- Holds 48 nozzles and their piston seals in a pipetting head.
- Datum: centre of the nozzle field, on the underside, where a sliding comb plate rests.
- Nozzles: 4 × 12 at 4.5 ± 0.05 mm; shank 3.00 mm, ending 8.85 mm up. Their collars, 3.6 × 1 mm, end flush with the datum face.
- On each lies a 1 mm O-ring round a 1.3 mm piston, shut in by a gland 10 mm up (M3 screws 12.5 mm fore and aft, 18 mm to each side).
- Head plate: face 36 mm behind, with a recess 3 deep, 10 high and 78 wide; M4 screws 11 and 31 mm to each side, 5 mm up.
- Guide rods, 6.03 mm, are held 22 mm behind, 31 mm to each side. Stripper rods, 4 mm, slide 35 mm to each side.
- Cover: M3 screw in the right side, 12.5 mm forward, 6 mm up.
- Tips push up with 330 N.
- 200 a year.

Forty-eight bores must keep their pitch, so the block is milled from 6061-T6 with all of them cut in one set-up, and left bare.

- **Nozzle bores:** reamed to 3.02 mm, which leaves a thin film for retaining compound. The same bore houses the O-ring: (3.02 − 1.3) / 2 = 0.86 mm for a 1 mm cord, a squeeze of 14%. A small cone at the top leads the rings in.
- **Pocket:** 1 mm deep underneath, so the collars end flush and the comb plate lies flat. Its floor takes the tips' thrust.
- **Rear edge:** it fills the head plate's recess, whose upper shoulder carries the 330 N. The block tips about its top edge, 5 mm above the screws: 330 × 39 / 5 / 4 = 640 N for each M4.
- **Thickness:** 10 mm, as the recess. At the head plate's face it bends with 330 × 36 = 11,900 N mm, about 9 MPa.
- **Rod bores:** 6 mm for a press fit, 4.1 mm for the sliding rods.

The model, in FreeCAD:

```python
"""Pump block. The origin lies at the nozzles' lower ends, 13 mm below the datum; x points forward, y to the right."""

import FreeCAD as App
import Part
from FreeCAD import Vector

UP = Vector(0, 0, 1)
REAR = Vector(-1, 0, 0)
RIGHT = Vector(0, 1, 0)
LEFT = Vector(0, -1, 0)
PITCH = {2: 0.4, 2.5: 0.45, 3: 0.5, 4: 0.7, 5: 0.8, 8: 1.25}


def grid(xs, ys, zs):
    return [Vector(x, y, z) for x in xs for y in ys for z in zs]


def both(size, middle=0):
    return middle - size, middle + size


WELL_PITCH = 4.5
NOZZLES = grid([WELL_PITCH * (k - 1.5) for k in range(4)], [WELL_PITCH * (k - 5.5) for k in range(12)], [0])
HEAD_FACE = -36
HEAD_HALF = 39
REBATE = 3
PUMP_LOW = 13
PUMP_TOP = 23
PUMP_FRONT = 16
NOZZLE_SEAT = 3.02
NOZZLE_COLLAR_H = 1
GLAND_SCREWS = grid(both(12.5), both(18), [0])
ROD_D = 6
GUIDES = grid([-22], both(31), [0])
BLOCK_TAPS = grid([HEAD_FACE - REBATE], (*both(11), *both(31)), [(PUMP_LOW + PUMP_TOP) / 2])
STRIPPER_RODS = grid([0], both(35), [0])
SHROUD_T = 1
SKIRT_SCREW = Vector(12.5, HEAD_HALF + SHROUD_T, 19)


def moved(points, axis, by):
    return [p + axis * by for p in points]


def at_height(points, z):
    return [Vector(p.x, p.y, z) for p in points]


def block(xs, ys, zs):
    return Part.makeBox(xs[1] - xs[0], ys[1] - ys[0], zs[1] - zs[0], Vector(xs[0], ys[0], zs[0]))


def holes(part, points, d, depth, face=UP):
    """Holes sunk from points on a face that looks the given way."""
    return part.cut([Part.makeCylinder(d / 2, depth, p, face * -1) for p in points])


def tapped(part, points, size, depth, face=UP):
    part = holes(part, points, size, depth, face)
    return holes(part, points, size - PITCH[size], depth + 3 * PITCH[size], face)


def coned(part, points, d):
    return part.cut([Part.makeCone(0, d / 2, d / 2, p - UP * (d / 2)) for p in points])


def make_plate(width, height, t, r=3):
    plate = block(both(width / 2), both(height / 2), (0, t))
    corners = [e for e in plate.Edges if e.BoundBox.ZLength > t / 2]
    return plate.makeFillet(r, corners)


pump = block((HEAD_FACE - REBATE, PUMP_FRONT), both(HEAD_HALF), (PUMP_LOW, PUMP_TOP))
pump = pump.cut(make_plate(19, 55, NOZZLE_COLLAR_H, 3.2).translated(Vector(0, 0, PUMP_LOW)))
for points, d in ((NOZZLES, NOZZLE_SEAT), (GUIDES, ROD_D), (STRIPPER_RODS, 4.1), (GLAND_SCREWS, 3)):
    pump = holes(pump, at_height(points, PUMP_TOP), d, PUMP_TOP - PUMP_LOW)
pump = coned(pump, at_height(NOZZLES, PUMP_TOP), 3.3)  # leads the O-rings in
pump = tapped(pump, BLOCK_TAPS, 4, 9.5, REAR)
pump = tapped(pump, moved([SKIRT_SCREW], LEFT, SHROUD_T), 3, 6.5, RIGHT)

result = pump
Part.show(result)
```
